- Purpose: ends the travel of a small sliding table in one direction, by meeting a fixed pin.
- Datum: the table's end face (x = 0, inward positive); floor of a slot in its underside (z = 0).
- Slot: 10.8 mm wide, 0.5 mm deep, open at the end face; M2 thread at x 3, 4 mm deep.
- Pin: hardened, 2.5 mm across, on the centre line, from z −2 downward. At mid travel its near side is at x 16.5. The table must stop after 10.5 mm.
- Around it: a fixed groove 12.5 mm wide, with its floor at z −7; springs beside it begin 5.75 mm off the centre line.
- Load: seldom touched; 200 N if the table is shoved against the pin.
- Clean room; 400 a year.

The pin is touched only now and then, so hardness isn't needed. Stainless steel 303 mills easily and needs no coating.

The block is a plain cuboid, 6 × 10.5 × 5 mm. The 6 mm length puts its inner face on the pin after 10.5 mm of travel. The 5 mm height overlaps the pin by 3 mm and stays 2 mm off the groove's floor. The 10.5 mm width has 0.3 mm of play in the slot, which keeps the block square, and clears each spring by 0.5 mm.

One M2 screw holds it from below. Its head is sunk 2.3 mm, flush or deeper, and 2.7 mm of metal remains under it. If 200 N overcomes the friction of the joint, the screw takes it in shear: 200 N / 2.07 mm² = 97 MPa. The pin also tips the block about its top edge at the table's end face, 3 mm from the screw. With the push at the block's lower edge, 5 mm below the seat, the screw is pulled with 200 N × 5 / 3 = 333 N, or 161 MPa. Together that makes √(161² + 3 × 97²) = 233 MPa; a screw of class 8.8 yields at 640 MPa.

CAD program (build123d, mm):

```python
"""Y stop block. x = 0 is the table's end face; z = 0 is the block's underside, and its top, at z = 5, seats on the slot's floor."""

import math
from typing import NamedTuple
from build123d import *

class Screw(NamedTuple):
    """An ISO 4762 size with its holes."""

    d: float
    pitch: float
    head: float
    key: float
    clear: float
    bore: float


class Dome(NamedTuple):
    """A round screw head."""

    d: float
    height: float
    rim: float
    crown: float
    radius: float


class Spring(NamedTuple):
    """An extension spring, with the span of its posts and their distance from the slide's middle."""

    d: float
    wire: float
    coils: int
    free: float
    span: float
    y: float

    @property
    def fitted(self):
        """The hooks lie in the posts' necks."""
        return self.span + POST_NECK_D + self.wire


M2 = Screw(2, 0.4, 3.8, 1.5, 2.4, 4.2)
BUTTON_HEAD = Dome(d=7.6, height=2.2, rim=0.35, crown=3.1, radius=3.8)
STAGE = 60
HALF = STAGE / 2
MOUNT_SUNK = 0.8  # room between the button heads and the moving rails; the metal under them is thicker than a thread's run-out
GAP = 0.5
WAY_Y = 19
WAY_GAP = 1
RAIL_L, RAIL_W, RAIL_H = STAGE, 5.5, 6
CHANNEL_H = RAIL_H + GAP
TABLE_SEAT_Z = RAIL_H - GAP
CHANNEL_Y = WAY_Y + WAY_GAP / 2
TABLE_SHOULDER_Y = CHANNEL_Y + RAIL_W
PRELOAD_GAP = 0.2  # behind the adjustable rail
RAIL_HOLES = 4
RAIL_HOLE_PITCH = 15
RAIL_SCREW_Y = 2.5
RAIL_THREAD = 2.7
KEY_HOLE_SHIFT = 3
BASE_SIDE_DROP = 2.5
BLOCK_W, BLOCK_H, BLOCK_SEAT = 10.5, 5, 2.7
BLOCK_SLOT_DEPTH = 0.5
OVERRUN = 0.5  # the stop lies this far beyond the screw's reach, so that it never takes the screw's thrust
PIN_D = 2.5
POST_NECK_D = 1
SPRING = Spring(d=5, wire=0.6, coils=41, free=33.5, span=52.5, y=8.25)


class Slide(NamedTuple):
    height: float
    flange: float
    travel: float
    ahead: float  # the part of the travel that lies in the way the screw points
    preload_side: int
    block_l: float
    block_screws: tuple  # from the table's end
    base_post_x: float
    pull: int  # the way in which the springs pull the table
    land: float
    spring: Spring
    pin_l: float  # half of a stop pin is pressed in
    table_rail_l: float

    @property
    def driven(self):
        """How far the screw drives the table against the springs before its collar seats."""
        return self.ahead if self.pull < 0 else self.travel - self.ahead

    @property
    def stops(self):
        """Where the table's pin, and where its block, meets the base's pin."""
        return sorted((self.pull * (self.travel - self.driven), -self.pull * (self.driven + OVERRUN)))

    @property
    def table_z(self):
        return self.flange + GAP

    @property
    def table_h(self):
        return self.height - self.table_z

    @property
    def spring_z(self):
        return self.flange + (CHANNEL_H - self.land) / 2

    @property
    def table_post_x(self):
        return self.base_post_x - self.pull * self.spring.span

    @property
    def base_pin_x(self):
        return -HALF + self.block_l + self.stops[1] + PIN_D / 2

    @property
    def table_pin_x(self):
        return self.base_pin_x + PIN_D - self.stops[0]

    @property
    def block_seat_z(self):
        return RAIL_H - self.land if self.land else RAIL_H + BLOCK_SLOT_DEPTH

    @property
    def table_shoulders(self):
        return [side * (TABLE_SHOULDER_Y + PRELOAD_GAP * (side == self.preload_side)) for side in SIDES]

    @property
    def table_rail_x(self):
        """The table's rails lie flush with its drive end."""
        return self.table_rail_l / 2 - HALF

    @property
    def table_rail_holes(self):
        return [(x + self.table_rail_x, y) for x, y in TABLE_RAIL_HOLES]

    @property
    def table_rail_thread(self):
        """The thin table is tapped through."""
        return self.table_h - TABLE_SEAT_Z if self.land else RAIL_THREAD

    @property
    def key_holes(self):
        return [(x - math.copysign(KEY_HOLE_SHIFT, x), y) for x, y in TABLE_RAIL_HOLES if y * self.preload_side > 0]

    @property
    def mount_seat(self):
        return self.flange - BUTTON_HEAD.height - MOUNT_SUNK

    @property
    def base_side_z(self):
        return self.flange - BASE_SIDE_DROP

    @property
    def base_posts(self):
        return [(self.base_post_x, side * self.spring.y) for side in SIDES]

    @property
    def table_posts(self):
        return [(self.table_post_x, side * self.spring.y) for side in SIDES]

    @property
    def block_holes(self):
        return [(x - HALF, 0) for x in self.block_screws]


X_SLIDE = Slide(
    height=21, flange=6, travel=20, ahead=9.5, preload_side=-1, block_l=6, block_screws=(3,),
    base_post_x=-25, pull=-1, land=0, spring=SPRING, pin_l=10, table_rail_l=RAIL_L,
)
Y_SLIDE = X_SLIDE._replace(ahead=10, preload_side=1)  # its adjustable rail lies on the other side
UP, DOWN = (0, 0, 1), (0, 0, -1)
HANGING = (Align.CENTER, Align.CENTER, Align.MAX)
SIDES = (-1, 1)


def row(count, pitch):
    return [(k - (count - 1) / 2) * pitch for k in range(count)]


def facing(normal, points):
    """Places on a face, with z out of it."""
    return [Plane(point, z_dir=normal).location for point in points]


def level(z, points, normal=UP):
    return facing(normal, [(x, y, z) for x, y in points])


def drilled(places, d, depth):
    with Locations(*places):
        Cylinder(d / 2, depth, align=HANGING, mode=Mode.SUBTRACT)


def counterbored(places, size, sunk, depth):
    drilled(places, size.clear, depth)
    drilled(places, size.bore, sunk)


RAIL_SCREW_XS = row(RAIL_HOLES, RAIL_HOLE_PITCH)
TABLE_RAIL_HOLES = [(side * x, side * (TABLE_SHOULDER_Y - RAIL_SCREW_Y)) for side in SIDES for x in RAIL_SCREW_XS]
s = Y_SLIDE

with BuildPart() as block:
    Box(s.block_l, BLOCK_W, BLOCK_H, align=(Align.MIN, Align.CENTER, Align.MIN))
    counterbored(level(0, [(x, 0) for x in s.block_screws], DOWN), M2, BLOCK_H - BLOCK_SEAT, BLOCK_H)

result = block.part
```
